Twelve guide rollers on each carriage of a gantry sit on eccentric pins. Once a pin has been turned to set its roller, something must lock it at any angle. That is the part wanted here.

From the pin's axis, on the aluminium casting's flat seat: the pin has a collar 43 mm in diameter and 4 mm thick, which rests on the seat. Above it is a head 33 mm in diameter and 6 mm high, with spanner holes in its end that must stay within reach. Four M5 threads lie at ±18.5 mm in both directions. The seat is 52 mm wide, and the next pin's axis can be 55 mm away, with the same lock on it.

The roller's load reaches 3 kN at 0.5 mm eccentricity, so the pin tries to turn with 1.5 N m. Dust is present. We use 960 a year.

Friction on the collar can hold any angle, so a plate drawn down by the four screws is enough. With about 5 kN in each screw, 20 kN × 0.1 × 19 mm gives 38 N m, against 1.5 N m needed.

The plate is 48 mm square. It fits the 52 mm seat and leaves 7 mm to its neighbour. A 34 mm opening lets the pin's head through, so the spanner can hold the setting while the screws are tightened.

Underneath, a 44 mm recess takes the collar. It is 3.8 mm deep, 0.2 mm less than the collar's thickness; the plate therefore presses on the collar and never bottoms on the casting. The 7.94 mm thickness leaves a lip of 4.1 mm over the collar.

S235 plate is laser-cut with its holes, the recess is milled, and zinc protects it.

The part in CadQuery (millimetres):

```python
"""Ram roller cap. The pin's axis is z; z = 0 is the plate's underside, 0.2 above the casting's seat once it is clamped."""

import cadquery as cq

body, cap, screws = 37, 48, 37
clearance = 5.5  # M5
CAP_T, CAP_GAP, COLLAR_T = 7.94, 0.2, 4

result = (
    cq.Workplane("XY")
    .box(cap, cap, CAP_T, centered=(True, True, False))
    .edges("|Z")
    .fillet(4)
    .faces("<Z")
    .workplane(origin=(0, 0, 0))
    .cboreHole(body - 3, body + 7, COLLAR_T - CAP_GAP)
    .faces("<Z")
    .workplane(origin=(0, 0, 0))
    .rect(screws, screws, forConstruction=True)
    .vertices()
    .hole(clearance)
)
```
